We need 160 arms a year for a drone. Each carries a pod with two motors, and the motor leads inside: four of 3.4 mm and two of 2.4 mm.

Measure along the arm's axis from the middle of its root. The root clamp holds the arm in two 30 mm round seats, each 8 mm long, centred at -38.4 and +38.4. The pod grips it in a 30 mm bore from 431 to 476 mm; the shafts stand at 517 mm, and nothing may pass 485, where the motor wires run.

Two 3 mm dowels set the arm's rotation roughly; a level jig then sets the pod to within 0.2° about the arm, before its screws are tightened. One comes from above at -36.2 mm, 8.5° off square to the axis. The other comes from below at 473 mm.

The motors together pull up to 123 N, square to the arm. It works outdoors, and cost matters more than the last few grams.

Bending settles the section. From the shafts to the outer edge of the outer seat is about 475 mm, so 123 N makes 58 N m. A 30 x 0.8 mm tube has a section modulus of 522 mm³, which gives 112 MPa. 7075-T6 yields near 500 MPa. The tip moves about 9 mm at that load. Carbon would be lighter, but this tube weighs only 110 g and costs less.

The 28.4 mm bore passes all six leads. The length is 532 mm, from -50 to 482, so both ends stand clear of their grips.

Each dowel hole is 3.3 mm and goes through one wall only. The root hole is in the inner seat, 13.8 mm from the end, where the bending moment has almost run out; in the outer seat it would weaken the most loaded section. The play also admits the slanted dowel. Over both holes it lets the pod turn just over 1° either way, which the level jig takes out. Sawing and one drilling jig make the part. Both ends and both holes are then deburred, inside the bore too, so that no burr cuts the leads, and anodising protects it.

The model, in FreeCAD:

```python
"""Arm tube, along z from its root end: z = 0 is the brief's -50 mm, and -x is up on the drone."""

import math
import FreeCAD as App
import Part
from FreeCAD import Vector

DIHEDRAL = 8.5
POD_S = 517
ARM_D, ARM_WALL, ARM_START, ARM_L = 30, 0.8, -50, 532
CLAMP_SPAN = 38
DOWEL_HOLE = 3.3
POD_DOWEL_X = -44
ROOT_DOWEL_S = ((ARM_D - ARM_WALL) / 2 * math.sin(math.radians(DIHEDRAL)) - CLAMP_SPAN) / math.cos(math.radians(DIHEDRAL))


def tube(d, wall, length):
    return Part.makeCylinder(d / 2, length).cut(Part.makeCylinder(d / 2 - wall, length))


root_hole = Part.makeCylinder(DOWEL_HOLE / 2, ARM_D, Vector(0, 0, ROOT_DOWEL_S - ARM_START), Vector(-1, 0, 0))
pod_hole = Part.makeCylinder(DOWEL_HOLE / 2, ARM_D, Vector(0, 0, POD_S + POD_DOWEL_X - ARM_START), Vector(1, 0, 0))

result = tube(ARM_D, ARM_WALL, ARM_L).cut(root_hole).cut(pod_hole)
Part.show(result)
```
